- Drives a small paddle in a beaker from a motor in the handle above. Speed up to 3,700 rpm, torque 3 mN m, 5 at the limit.
- Datum: the shaft's lower end, z up, mm.
- Paddle: plastic hub with a 3.9 mm hole, which covers z 0 to 9.
- Lip seal for a 5 mm shaft: z 39 to 41. Plain bush, bore 5.05: z 41 to 46.
- Motor shaft: 2 mm, plain, reaching from z 155 up to the motor.
- The shaft joins the motor first. Bush and seal, already in their sheath, are then pushed over the lower end.
- The lower 39 mm runs in the sample or its splashes: aqueous acids and alkalis up to 1 mol/L, 5 to 40 °C.
- 1,500 a year.

Seal and bush fix the diameter at 5 mm; the length is 163 mm. Taken as pinned at motor and bush, a steel shaft of this size whirls near 40,000 rpm. The free end below the bush lowers that, but it stays several times the top speed, so the shaft needs no middle bearing.

Bush and seal have to pass over the paddle's end. That end is therefore stepped down to 4 mm for 9 mm and knurled, and a 2 mm long cone leads up to full size and opens the lip gently. The knurl bites into the 3.9 mm hole and carries the torque.

At the top a 2.03 mm hole, 8 mm deep, takes the motor's shaft with 0.03 mm for adhesive. A coupling would add length and play.

The material is 316 bright bar, turned at the ends. Acid would still attack it slowly and taint the sample, so it gets a PTFE coat of about 15 µm. The journal in the bush is masked, since the coat would use up most of its 0.05 mm play. The hole at the top is plugged during coating: 15 µm on its wall would fill the 0.03 mm left for adhesive, which doesn't hold on PTFE anyway.

CAD program (build123d, mm):

```python
"""Stirrer shaft."""

import math
from build123d import *

def tan(degrees):
    return math.tan(math.radians(degrees))


lead_in = 0.3
paddle_z = -124
stir_shaft_d = 5
stir_shaft_z = paddle_z + 3
stir_shaft_top = 42
stir_shaft_l = stir_shaft_top - stir_shaft_z
paddle_h = 12
paddle_seat = 4
paddle_deep = paddle_z + paddle_h - stir_shaft_z


def chamfered(points):
    """A turned contour of (radius, z) or (radius, z, chamfer), with its chamfers worked in."""
    out = []
    for k, point in enumerate(points):
        if len(point) == 2:
            out.append(point)
            continue
        for other in (points[k - 1], points[(k + 1) % len(points)]):
            share = point[2] / math.dist(point[:2], other[:2])
            out.append(tuple(a + (b - a) * share for a, b in zip(point[:2], other[:2])))
    return out


def half_section(points):
    with BuildSketch(Plane.XZ) as sketch:
        Polygon(*chamfered(points), align=None)
    return sketch.sketch


def turned(outside, inside=None):
    """The half section of a turned piece; outside runs upward, inside downward."""
    return half_section(outside + (inside or [(0, outside[-1][1]), (0, outside[0][1])]))


def point_of(d):
    """Length of a 118 degree drill's point."""
    return d / 2 / tan(59)


def reamed_hole(d, deep):
    """A blind reamed hole that runs down from z = 0; the step to its pilot is the shoulder."""
    r, end = round(d - 0.2, 1) / 2, -deep - 1
    with BuildPart() as hole:
        revolve(half_section([(0, 0), (d / 2 + lead_in, 0), (d / 2, -lead_in), (d / 2, -deep), (r, -deep), (r, end), (0, end - point_of(2 * r))]), Axis.Z)
    return hole.part


stir_pin, stir_pin_play = (2, 8), 0.03
stirrer_shaft_outside = [(paddle_seat / 2, 0, 0.5), (paddle_seat / 2, paddle_deep), (stir_shaft_d / 2, paddle_deep + 2), (stir_shaft_d / 2, stir_shaft_l, 0.4)]

with BuildPart() as shaft:  # the paddle's knurled seat is stepped down, so that it passes bush and seal; the cone opens the lip
    revolve(turned(stirrer_shaft_outside), Axis.Z)
    with Locations((0, 0, stir_shaft_l)):
        add(reamed_hole(stir_pin[0] + stir_pin_play, stir_pin[1]), mode=Mode.SUBTRACT)

result = shaft.part
```
